Lower shell of a toy turret that carries a bead gun. Wet beads drip into it. Datum: turning axis (x across, y aft) and the deck's bearing ring, z 0.

- Deck bore: 23.3 mm at the top, narrowing with 1° of draft, down to z −5.35. A hub closes it from below at −5.5, with 2 mm screws at x ±8.8 and 2.2 mm pegs at (−6.4, ±5.4).
- Six leads rise from a 5 mm rotor ending at z −1.4. No water may follow them.
- Turret top: oval, 81 x 104 mm at z 20.7, its middle at y −2; 2.6 mm screws at (±15, −46.2) and (±19.5, 40).
- Gun plate: z 16.1; 2 mm screws at (−31, −6), (9, −38.5), (24.5, 20).
- 2 mm gear pins: (17.4, −16.15), (1.24, −17.85), (−9.09, −18.93), (−19.41, −20.02).
- Gear faces: z 10.8, 7.8, 4.8, 4.7.
- Motor: 20.1 mm, along y from −5, x −19.4, z 18.45.
- Barrel sleeve: 12.6 mm neck, y −45.3, z 19.3. Ahead of the neck its body, up to 17 mm wide, passes through the shell's front from z 10.1 up.
- Speaker (−18.5, −31.2), lamp (23, −34.5).
- Twist: 0.08 N m.
- 100,000 yearly.

Water and leads meet at the axis, so I start there. A neck open at the top would drain into the hull. Instead the floor runs on over the neck, which is cored from below, and two 2.4 mm drains lie fore and aft of the bearing. The neck's only opening is a 7 mm cup round the rotor, with a rim 1 mm above the floor. Hot melt fills it, holding the rotor and sealing the leads.

The shell is moulded ABS with 1.6 mm walls. Its neck, 23.1 mm at the top, turns in the deck's bore with about 0.2 mm to spare, and has bosses for the hub's screws and holes for its pegs.

Everything inside stands up from the floor, so the mould opens straight: four bosses with 1.97 mm press seats for the gear pins, three for the gun plate, two motor cradles and a saddle for the sleeve's neck. The turret top's screws go in from below, through wells that hide their heads. Small holes under speaker and lamp let out sound and light.

The part in FreeCAD (millimetres):

```python
"""Turret bowl. The brief's datum, turning axis and bearing ring, lies at (0, 80, 28.3) here."""

import math
import FreeCAD as App
import Part
from FreeCAD import Vector

WALL = 1.6  # shells
CASE_WALL = 1.3  # sets the radius inside the cup for the leads
DRAFT = 1.0
CORNER, CASE_CORNER, ROOT = WALL / 2, CASE_WALL / 2, 0.4  # radii at the foot of the cup for the leads, inside that cup, and at the roots of ribs and bosses
SMALL_PILOT = 1.6
SMALL_BOSS = 4.2
LARGE_HOLE = 2.8
LARGE_BOSS = 5.2
PILOT_DEPTH = 9.8  # at most
WELL, WELL_TUBE = 5.7, 8.0  # the well in which a shell screw's head lies
PIN_SEAT = 1.97
RUN = 0.2
MODULE = 0.6
Z_PINION = 10
Z_COMPOUND = 24
Z_TRAIN = 43
Z_CROSS = 12
SHIFT, SHIFTED = 0.3, (Z_PINION, Z_CROSS, Z_TRAIN)  # profile shift, and the gears that have it


def centres(a, b, module=MODULE):
    """Centre distance of two gears."""
    return module * sum(count / 2 + 0.95 * SHIFT * (count in SHIFTED) for count in (a, b)) + 0.01 * (a in SHIFTED or b in SHIFTED)


def toward(point, distance, angle):
    return point[0] + distance * math.cos(math.radians(angle)), point[1] + distance * math.sin(math.radians(angle))


RIM_Z, BAND_Z, BOWL_Z, DOME_Z, FULLNESS = 49, 52.6, 28.4, 75.4, 2.3
BAND = [(RIM_Z, 40.5, 26, 130), (BAND_Z, 40.35, 26.15, 129.85)]
DOME = [(BAND_Z - 0.3, 39.7, 26.8, 129.2), (57, 38, 30.5, 128), (62, 34.8, 37.5, 125), (66.5, 30, 46, 120), (70.5, 23.8, 55, 113), (73.5, 17.5, 64, 106), (DOME_Z, 11.5, 73, 99.5)]
BOWL = [(BOWL_Z, 19, 42, 96), (31.5, 25.5, 35.7, 102.5), (35, 30.5, 31.7, 109), (39.5, 35, 28.8, 117), (44, 38, 27.3, 124.2), (RIM_Z, 39.7, 26.8, 129.2)]
TURRET_SCREWS = [(-15, 33.8), (15, 33.8), (-19.5, 120), (19.5, 120)]  # with the turret turned, the rear pair stands clear of the hull
TURRET_BOSSES = [(TURRET_SCREWS[:2], RIM_Z - 1, RIM_Z + 6), (TURRET_SCREWS[2:], RIM_Z + 0.6, RIM_Z + 8)]  # places, the boss's face and the pilot's end: the front pair lies lower, under the dome's slope
BOWL_DRAINS = [(0, 46), (0, 97)]
YAW_AT, NECK_D, NECK_Z = (0, 80), 23, 22.9
NECK_SCREWS, NECK_DOWELS = [toward(YAW_AT, 8.8, a) for a in (0, 180)], [toward(YAW_AT, 8.4, a) for a in (140, 220)]
GLAND_D, GLAND_BORE, GLAND_RIM = 9.8, 7, 1  # the cup in the neck in which the slip ring's leads are sealed, and its height over the bowl's floor
YAW_GEAR_Z = 19.5
YAW_GEAR_W = 3.3
SLIP_ROTOR = 5
BORE_Z = 47.6
SHROUD_NECK = (33.9, 35.5)
SECTOR_AT = (17.4, 63.85)
GUN_WAY = 186
GUN_SECOND = toward(SECTOR_AT, centres(Z_TRAIN, Z_PINION), GUN_WAY)
GUN_FIRST = toward(GUN_SECOND, centres(Z_COMPOUND, Z_PINION), GUN_WAY)
CROWN_AT = toward(GUN_FIRST, centres(Z_COMPOUND, Z_PINION), GUN_WAY)
GUN_PINS = [(SECTOR_AT, 39.1, 34.5, 18), (GUN_SECOND, 36.1, 29.6, 12), (GUN_FIRST, 33.1, 29.6, 12), (CROWN_AT, 33, 30.3, 16)]  # place, its gear's face, the pin's foot and length
GUN_MOTOR_Y = CROWN_AT[1] + 15
GUN_MOTOR_Z = 46.75
MOTOR_RIBS = (3, 18)
BED_Z = 44.4
BED_SCREWS = [(-31, 74), (9, 41.5), (24.5, 100)]
MOTOR_D = 20.1
MOTOR_L = 25


def slope(degrees):
    return math.tan(math.radians(degrees))


def rect(x0, x1, y0, y1, z):
    return [Vector(x0, y0, z), Vector(x1, y0, z), Vector(x1, y1, z), Vector(x0, y1, z)]


def between(a, b):
    """The solid with flat sides between two polygons in space."""
    faces = [a, b] + [[a[k - 1], a[k], b[k], b[k - 1]] for k in range(len(a))]
    solid = Part.makeSolid(Part.makeShell([Part.Face(Part.makePolygon(f + f[:1])) for f in faces]))
    if solid.Volume < 0:
        solid.reverse()
    return solid


def pad(x0, x1, y0, y1, z0, z1, draft=DRAFT):
    """A drafted pad: the rectangle lies at z0, and it narrows toward z1."""
    by = -abs(z1 - z0) * slope(draft)
    return between(rect(x0, x1, y0, y1, z0), rect(x0 - by, x1 + by, y0 - by, y1 + by, z1))


def posts(places, d, z0, z1, draft=0.6):
    """Round bosses or holes, d across at z0, narrowing toward z1."""
    high, way = abs(z1 - z0), Vector(0, 0, math.copysign(1, z1 - z0))
    if draft:
        return [Part.makeCone(d / 2, d / 2 - high * slope(draft), high, Vector(*p, z0), way) for p in places]
    return [Part.makeCylinder(d / 2, high, Vector(*p, z0), way) for p in places]


def bores(places, d, z0, z1):
    """Pin holes and seats, without draft."""
    return posts(places, d, z0, z1, 0)


def pilots(places, d, z0, z1):
    """Cored holes for self-tapping screws, from the mouth z0 toward z1."""
    return posts(places, d, z0, z0 + max(-PILOT_DEPTH, min(z1 - z0, PILOT_DEPTH)), 0.7)


def across(side, x0, x1, root, lean=DRAFT):
    """A side view (y, z) drawn out from x0 to x1; its ends lean in from the height root."""
    k = slope(lean) * math.copysign(1, sum(z - root for _, z in side))
    return between([Vector(x0 + k * (z - root), y, z) for y, z in side], [Vector(x1 - k * (z - root), y, z) for y, z in side])


def along(section, y0, y1):
    """A cross-section (x, z) drawn out from y0 to y1."""
    points = [Vector(x, y0, z) for x, z in section]
    return Part.Face(Part.makePolygon(points + points[:1])).extrude(Vector(0, y1 - y0, 0))


def rod(d, start, end):
    way = Vector(*end) - Vector(*start)
    return Part.makeCylinder(d / 2, way.Length, Vector(*start), way)


def blend(shape, radius, where=lambda x, y, z: True, least=35):
    """Rounds the inside corners at a place, where their faces turn by least degrees or more."""
    corners = []
    for edge in shape.Edges:
        p = edge.valueAt(edge.getParameterByLength(edge.Length / 2))
        if not where(p.x, p.y, p.z):
            continue
        sides = shape.ancestorsOfType(edge, Part.Face)
        if len(sides) != 2:
            continue
        a, b = [face.normalAt(*face.Surface.parameter(p)) for face in sides]
        # beside an inside corner, the way across both faces leads into the material
        if a.getAngle(b) >= math.radians(least) and shape.isInside(p + (a - b) * 0.01, 1e-6, False):
            corners.append(edge)
    return shape.makeFillet(radius, corners)


def lead_in(places, d, z, way=1, size=0.3):
    """The chamfer at the mouth z of holes that run down from it (way 1) or up (way -1)."""
    return posts(places, d + 2 * size + 0.2, z + 0.1 * way, z - (size + 0.1) * way, 45)


def egg_point(row, angle):
    z, half, front, rear = row
    c, s = math.cos(angle), math.sin(angle)
    r = (abs(c) ** FULLNESS + abs(s) ** FULLNESS) ** (-1 / FULLNESS)
    return Vector(half * r * c, (front + rear) / 2 + (rear - front) / 2 * r * s, z)


def egg(rows):
    sections = []
    for row in rows:
        curve = Part.BSplineCurve()
        curve.interpolate(Points=[egg_point(row, math.pi * (k + 6) / 12) for k in range(24)], PeriodicFlag=True, Parameters=[float(k) for k in range(25)])
        sections.append(Part.Wire([curve.toShape()]))
    return Part.makeLoft(sections, True, False, False, 8)


def inward(rows, wall):
    """The rows of the room behind a wall."""
    out = []
    for k, (z, half, front, rear) in enumerate(rows):
        a, b = rows[max(k - 1, 0)], rows[min(k + 1, len(rows) - 1)]
        rise, run = b[0] - a[0], b[1] - a[1]
        drop = wall * run / math.hypot(rise, run)
        shift = lambda i, way: wall * math.hypot(rise, b[i] - a[i]) / rise - way * drop * (b[i] - a[i]) / rise
        out.append((z + drop, half - shift(1, 1), front + shift(2, -1), rear - shift(3, 1)))
    return out


def dome_room(wall):
    rows = inward(DOME, wall)
    return egg([(RIM_Z - 1, *(v + s * (wall - 0.05) for v, s in zip(BAND[0][1:], (-1, 1, -1))))] + [(54, *(v + s * (wall + 0.3) for v, s in zip(DOME[0][1:], (-1, 1, -1))))] + rows[2:-1] + [(DOME_Z - wall, *rows[-1][1:])])


def bowl_room(wall):
    rows = inward(BOWL, wall)
    return egg([(BOWL_Z + wall, *rows[0][1:])] + rows[1:-1] + [(RIM_Z + 1, *rows[-1][1:])])


def gun_notch():
    """The opening for the barrel sleeve, here called the shroud, in bowl and top."""
    half = [(4.3, 38.3), (6.2, 40.5), (7.4, 43.9), (8.8, 47.4), (8.85, RIM_Z), (8.7, 51.7), (6.9, 54), (5.2, 55.8), (4.9, 63.7)]
    return along(half + [(-x, z) for x, z in half[::-1]], 20, SHROUD_NECK[0] - 0.4)


def grille():
    return [(s * (19.8 + 2.7 * i + 1.35 * (j % 2)), 41.5 + 2.35 * j) for s in (-1, 1) for j in range(4) for i in range(2 if j < 2 else 3) if (i, j) != (2, 3)]


floor, neck_end = BOWL_Z + WALL, YAW_GEAR_Z + YAW_GEAR_W
bowl = egg(BOWL)
bowl = bowl.fuse(posts([YAW_AT], NECK_D + 0.1, BOWL_Z, neck_end, DRAFT)).removeSplitter()
bowl = blend(bowl, ROOT)
bowl = bowl.cut(bowl_room(WALL))
inside = bowl_room(WALL / 2)

# the neck is cored from below: the floor runs on over it, and takes the beads' water to the drains
core = posts([YAW_AT], NECK_D - 3.1, neck_end, BOWL_Z, DRAFT)[0]
bowl = bowl.cut(core.cut(posts(NECK_SCREWS + NECK_DOWELS, SMALL_BOSS, neck_end, BOWL_Z, -0.6)))
bowl = blend(bowl, ROOT, lambda x, y, z: math.dist((x, y), YAW_AT) < 10.2 and z < BOWL_Z + 0.1)
bowl = bowl.fuse(posts([YAW_AT], GLAND_D, BOWL_Z, neck_end) + posts([YAW_AT], GLAND_D, floor, floor + GLAND_RIM)).removeSplitter()
bowl = blend(bowl, CORNER, lambda x, y, z: math.dist((x, y), YAW_AT) < 5.2)
bowl = bowl.cut(posts([YAW_AT], GLAND_BORE, floor + GLAND_RIM, NECK_Z + 1.4))
bowl = blend(bowl, CASE_CORNER, lambda x, y, z: math.dist((x, y), YAW_AT) < 4)
bowl = bowl.cut([gun_notch()] + posts(grille(), 1.9, 28, 44) + bores(BOWL_DRAINS, 2.4, 27, floor + 2))
bowl = bowl.cut(bores([YAW_AT], SLIP_ROTOR + RUN, 20, 30) + lead_in([YAW_AT], SLIP_ROTOR + RUN, neck_end, -1))  # hot melt fills the gland to its brim: it holds the slip ring's rotor and seals the leads

# screw wells
room = dome_room(WALL + 0.15)
tubes = [s.common(inside) for s in posts(TURRET_SCREWS, WELL_TUBE - 0.5, RIM_Z, 30, -1.5)]
tubes += [s.common(room) for s in posts(TURRET_SCREWS, WELL_TUBE - 0.5, RIM_Z, RIM_Z + 1.4)]
bowl = bowl.fuse(tubes).removeSplitter()
for places, face, _ in TURRET_BOSSES:
    bowl = bowl.cut(posts(places, WELL, 30, face - WALL) + bores(places, LARGE_HOLE, 45, 52) + posts(places, LARGE_BOSS + 0.25, RIM_Z + 1.5, face))
bowl = bowl.fuse([s.common(inside) for s in posts(BED_SCREWS, SMALL_BOSS, BED_Z, 28, -0.6)]).removeSplitter()
bowl = blend(bowl, ROOT, lambda x, y, z: min(math.dist((x, y), at) for at in BED_SCREWS) < SMALL_BOSS)
saddle = pad(-9, 9, SHROUD_NECK[0] + 0.25, SHROUD_NECK[1] - 0.25, BORE_Z, 32, draft=-0.55).cut(rod(12.7, (0, 30, BORE_Z), (0, 40, BORE_Z)))
bowl = bowl.fuse(saddle.common(inside)).removeSplitter()
bowl = blend(bowl, ROOT, lambda x, y, z: abs(x) < 9.5 and 33 < y < 36)
keel = across([(27.5, 38.3), (27.7, 37), (33.9, 34), (33.9, 38.3)], -4.2, 4.2, 38.3, 2).cut(inside)  # the keel under the shroud's root
bowl = bowl.fuse(keel).removeSplitter()
bowl = bowl.cut(bores(NECK_SCREWS, SMALL_PILOT, 22, NECK_Z + 6) + posts(NECK_DOWELS, 2.3, neck_end, BOWL_Z) + pilots(BED_SCREWS, SMALL_PILOT, BED_Z, BED_Z - 5.4))

# the bosses of the launcher's gear pins, and its motor's cradles
for at, face, foot, _ in GUN_PINS:
    bowl = bowl.fuse(posts([at], 4.4, face - 0.15, BOWL_Z, -0.6)[0].common(inside)).removeSplitter()
    bowl = blend(bowl, ROOT, lambda x, y, z: math.dist((x, y), at) < 3)
    bowl = bowl.cut(bores([at], PIN_SEAT, foot, face) + lead_in([at], PIN_SEAT, face - 0.15))
motor = rod(MOTOR_D + 0.1, (CROWN_AT[0], GUN_MOTOR_Y, GUN_MOTOR_Z), (CROWN_AT[0], GUN_MOTOR_Y + MOTOR_L, GUN_MOTOR_Z))
ribs = []
for y in MOTOR_RIBS:
    rib = pad(CROWN_AT[0] - 6, CROWN_AT[0] + 6, GUN_MOTOR_Y + y - 0.55, GUN_MOTOR_Y + y + 0.55, 39.5, BOWL_Z, draft=-0.55)
    ribs.append(rib.cut(motor).common(inside))
bowl = bowl.fuse(ribs).removeSplitter()
bowl = blend(bowl, ROOT, lambda x, y, z: abs(x - CROWN_AT[0]) < 7 and min(abs(y - GUN_MOTOR_Y - rib_y) for rib_y in MOTOR_RIBS) < 1)

result = bowl
Part.show(result)
```
